- This is the suspension arm of a robot vacuum's right wheel, and it holds the wheel's motor and gears.
- Datum: centre of the motor's face; x toward the wheel's axle, y up, z toward the wheel.
- Motor on the +z side: 32 mm can, 10 mm pilot, two M2.5 screws at y ±8.5.
- Gears between z -1.8 and -14.9, up to 20.6 mm across, on 2 mm pins at x 13.5, 27 and 40.5. A flat cover closes them in.
- Axle at x 54, in a ball bearing 5 x 11 x 5 and in the cover.
- Pivot: 4 mm pin at (0, -21.5), between walls at z -19.5 and 26.
- A tension spring of 9 N hooks on at (-3, 18), z -8.5. After 27° of drop the arm presses a switch at (-13, 16), z 11.
- Loads: 15 N on the wheel at z 12.5, met by a stop above the axle; 0.48 N m at the axle.
- Dust, grease. 200,000 a year.

Arm and gearbox in one saves a bracket and keeps all axes in one moulding. Acetal holds its size, resists grease and turns on a steel pin without a bush.

The case is a cup 28 mm wide and 15.2 mm deep, with a 1.5 mm floor and walls of 1.2 to 1.5 mm. Gears keep about 2 mm to the wall. Bosses under the floor seat the three pins and limit the gears' end play.

The wheel overhangs the bearing by 15 mm, with the cover as second support 13.5 mm beyond. So the bearing carries 15 x 28.5 / 13.5 = 32 N. It sits in a deep boss against a shoulder.

The pivot is a tube 44.9 mm long, with 0.3 mm to each wall; such a wide base keeps the wheel upright. Its bore widens from the middle to both ends, as two core pins form it. A long post takes the spring's hook and reaches so near the wall that the hook can't slip off. A finger works the switch. The tool parts at the motor's face.

The model, in build123d:

```python
"""Right wheel case."""

import math
from functools import cache
from build123d import *

THIN = 1.5
DRAFT = 0.6
PIN_DRAFT = 0.55
THIN_CORNER = THIN / 2
SMALL_BOSS_D = 4.6
SMALL_PILOT = 1.75
MODULE = 0.6
PINION_TEETH = 12
WHEEL_TEETH = 33
CENTRES = MODULE * (PINION_TEETH + WHEEL_TEETH) / 2
ARM = 4 * CENTRES
FIRST_LEVEL = -1.8
LEVEL_STEP = 2.8
CASE_HALF, CASE_DEPTH = 14, 15.2
OUTPUT_LEVEL = FIRST_LEVEL - 3 * LEVEL_STEP
CASE_SCREWS = [(x, y) for x in (CENTRES / 2, ARM - CENTRES / 2) for y in (11.3, -11.3)]
GEAR_PINS = [(k * CENTRES, 0) for k in (1, 2, 3)]
GEAR_PIN_D = 2
GEAR_PIN_TOPS = (-0.05, -1.05, -2.05)
PIN_BOSS_D, GEAR_RECESS, END_PLAY = 4.2, 1.2, 0.15  # the pins' bosses reach into the moulded gears
MOTOR_SCREW_R = 8.5
SHAFT_D = 5
BEARING = 5, 11, 5  # 685
WHEEL_CASE_X = 129.5
ARM_PIVOT, ARM_HOOK, ARM_FINGER = (0, -21.5), (-3, 18), (-13, 16)  # on the gear case
HOUSING_ROOM = (103.5, -31.5), (149, -31.5), (149, 71.8), (136, 74.5), (103.5, 74.5)
ARM_POST_D = 4.4
PIVOT_PIN = (4, 50)
DROP_SWITCH = (118.5, 40)


def polar(r, angle, at=(0, 0)):
    return at[0] + r * math.cos(math.radians(angle)), at[1] + r * math.sin(math.radians(angle))


def heading(a, b):
    return math.degrees(math.atan2(b[1] - a[1], b[0] - a[0]))


def disc(d, at=(0, 0)):
    return Face(Wire.make_circle(d / 2, Plane((*at, 0))))


def discs(d, places):
    return [disc(d, at) for at in places]


def polygon(points, r=0):
    face = upward(Face(Wire.make_polygon(points)))
    return face.fillet_2d(r, face.vertices()) if r else face


def slot(a, b, d):
    with BuildSketch() as sketch:
        with Locations(((a[0] + b[0]) / 2, (a[1] + b[1]) / 2)):
            SlotCenterToCenter(math.dist(a, b), d, rotation=heading(a, b))
    return sketch.face()


def upward(face):
    return face if face.normal_at().Z > 0 else -face


def grown(face, by):
    return upward(Face(face.outer_wire().offset_2d(by, Kind.INTERSECTION)))


def prisms(sketch, z0, z1, draft=DRAFT):
    """The sketch, true at z0, drawn to z1 and narrowing by the draft."""
    solids = []
    for face in (f for s in (sketch if isinstance(sketch, list) else [sketch]) for f in s.faces()):
        solid = Solid.extrude(Pos(0, 0, z0) * face, (0, 0, z1 - z0))
        if draft:
            sides = [f for f in solid.faces() if abs(f.normal_at().Z) < 0.5]
            solid = solid.draft(sides, Plane((0, 0, z0), z_dir=(0, 0, z1 - z0)), draft)
        solids.append(solid)
    return solids


def prism(sketch, z0, z1, draft=DRAFT):
    return prisms(sketch, z0, z1, draft)[0]


def rounded(solid, z, r):
    """The solid with its edges at this height rounded."""
    return solid.fillet(r, [edge for edge in solid.edges() if all(abs((edge @ t).Z - z) < 0.01 for t in (0, 0.5, 1))])


def rooted(sketch, z0, z1, r, draft=DRAFT):
    """Walls, ribs or bosses with a fillet at their root, each on a thin foot that is sunk in the floor at z0."""
    solids = []
    for face in (f for s in (sketch if isinstance(sketch, list) else [sketch]) for f in s.faces()):
        foot = prism(upward(Face(face.outer_wire().offset_2d(r + 0.1, Kind.INTERSECTION))), z0, z0 - math.copysign(0.5, z1 - z0), 0)
        wall = (prism(face, z0, z1, draft) + foot).solid()
        solids.append(wall.fillet(r, [edge for edge in wall.edges() if face.distance_to(edge @ 0.5 - Vector(0, 0, z0)) < 0.01 and abs((edge @ 0.25).Z - z0) < 0.01]))
    return solids


def pad(sketch, z0, z1, draft=DRAFT, on=Plane.XY):
    add([on.location * solid for solid in prisms(sketch, z0, z1, draft)])


def pocket(sketch, z0, z1, draft=DRAFT, on=Plane.XY):
    add([on.location * solid for solid in prisms(sketch, z0, z1, draft)], mode=Mode.SUBTRACT)


def holes(d, places, z0, z1, on=Plane.XY):
    pocket(discs(d, places), z0, z1, 0, on)


def cored(d, places, z0, z1, on=Plane.XY):
    """Deep holes, true at their mouth z0, that narrow by the draft of their core pins."""
    pocket(discs(d, places), z0, z1, PIN_DRAFT, on)


def waisted(sketch, z0, z1, seat=0):
    """A bore that two core pins form: true over the length of its seat in the middle, and wider toward both ends."""
    ends = [(z0 + z1) / 2 + math.copysign(seat / 2, z - other) for z, other in ((z0, z1), (z1, z0))]
    if seat:
        pocket(sketch, *ends, 0)
    for start, z in zip(ends, (z0, z1)):
        pocket(sketch, start, z, -PIN_DRAFT)


def lead_in(d, places, z, way, size=0.3):
    """Chamfers the mouth at z of holes that run on along way (1 or -1)."""
    pocket(discs(d + 2 * size, places), z, z + way * 1.5 * size, 45)


def add_pin_seat(at, shoulder, top):
    """A boss under a case's floor that seats a gear's pin and limits the gear's end play; the pin ends at top, and the cover shuts it in."""
    pad(disc(PIN_BOSS_D, at), -THIN, shoulder + END_PLAY)
    holes(GEAR_PIN_D + 0.02, [at], shoulder, top + 0.05)
    lead_in(GEAR_PIN_D + 0.02, [at], shoulder + END_PLAY, 1)


def case_outline(inset=0):
    return slot((0, 0), (ARM, 0), 2 * (CASE_HALF - inset))


def gear_case(seat):
    """The cup that carries the motor and the three pins; seat is the diameter of the output's bearing, or 0 for a blind journal."""
    motor_screws = [(0, MOTOR_SCREW_R), (0, -MOTOR_SCREW_R)]
    with BuildPart() as case:
        pad(case_outline(), 0, -CASE_DEPTH)
        add(rounded(prism(case_outline(1.35), -CASE_DEPTH, -THIN), -THIN, THIN_CORNER), mode=Mode.SUBTRACT)
        pad(discs(SMALL_BOSS_D, CASE_SCREWS), -THIN, -CASE_DEPTH)
        for k, (at, top) in enumerate(zip(GEAR_PINS, GEAR_PIN_TOPS)):
            add_pin_seat(at, FIRST_LEVEL - k * LEVEL_STEP - GEAR_RECESS * (k < 2), top)
        add(rooted(disc(max(seat, 5) + 3.4, (ARM, 0)), -THIN, -6.8, THIN_CORNER))
        if seat:
            pad(discs(1.8, [polar(seat / 2 + 0.6, a, (ARM, 0)) for a in (60, -60)]), -6.8, OUTPUT_LEVEL + END_PLAY)  # they keep the last gear down
            cored(seat + 0.01, [(ARM, 0)], 0, -5)
            lead_in(seat, [(ARM, 0)], 0, -1)
            holes(seat - 2, [(ARM, 0)], -5, -6.8)
        else:
            pocket(disc(SHAFT_D + 0.2, (ARM, 0)), -6.8, -THIN)
        holes(10.1, [(0, 0)], 0, -THIN)
        holes(2.8, motor_screws, 0, -THIN)
        cored(SMALL_PILOT, CASE_SCREWS, -CASE_DEPTH, -2.5)
    return case.part


@cache
def make_right_wheel_case():
    with BuildPart() as case:
        add(gear_case(BEARING[1]))
        pad(slot(ARM_PIVOT, (0, -10), 8.6) - case_outline(1), 0, -3)
        pad(grown(polygon([ARM_HOOK, ARM_FINGER, (-6, 8), (0, 8)], 0.2), 3) - case_outline(1), 0, -3, 0)
        pad(disc(8.2, ARM_PIVOT), -3, WHEEL_CASE_X - HOUSING_ROOM[1][0] + 0.3)
        pad(disc(8.2, ARM_PIVOT), 0, WHEEL_CASE_X - HOUSING_ROOM[0][0] - 0.3)
        pad(disc(ARM_POST_D + 0.1, ARM_HOOK), -3, WHEEL_CASE_X - HOUSING_ROOM[1][0] + 0.9)  # the spring's open hook goes over it from above, and can't slip off at the wall
        pad(disc(4, ARM_FINGER), 0, WHEEL_CASE_X - DROP_SWITCH[0] + 2.5)  # at full drop it presses the switch in by 1.3
        waisted(disc(PIVOT_PIN[0] + 0.15, ARM_PIVOT), *(WHEEL_CASE_X - x for x, _ in HOUSING_ROOM[:2]))
        lead_in(PIVOT_PIN[0] + 0.55, [ARM_PIVOT], WHEEL_CASE_X - HOUSING_ROOM[1][0] + 0.3, 1, 0.4)
    return case.part


result = make_right_wheel_case()
```
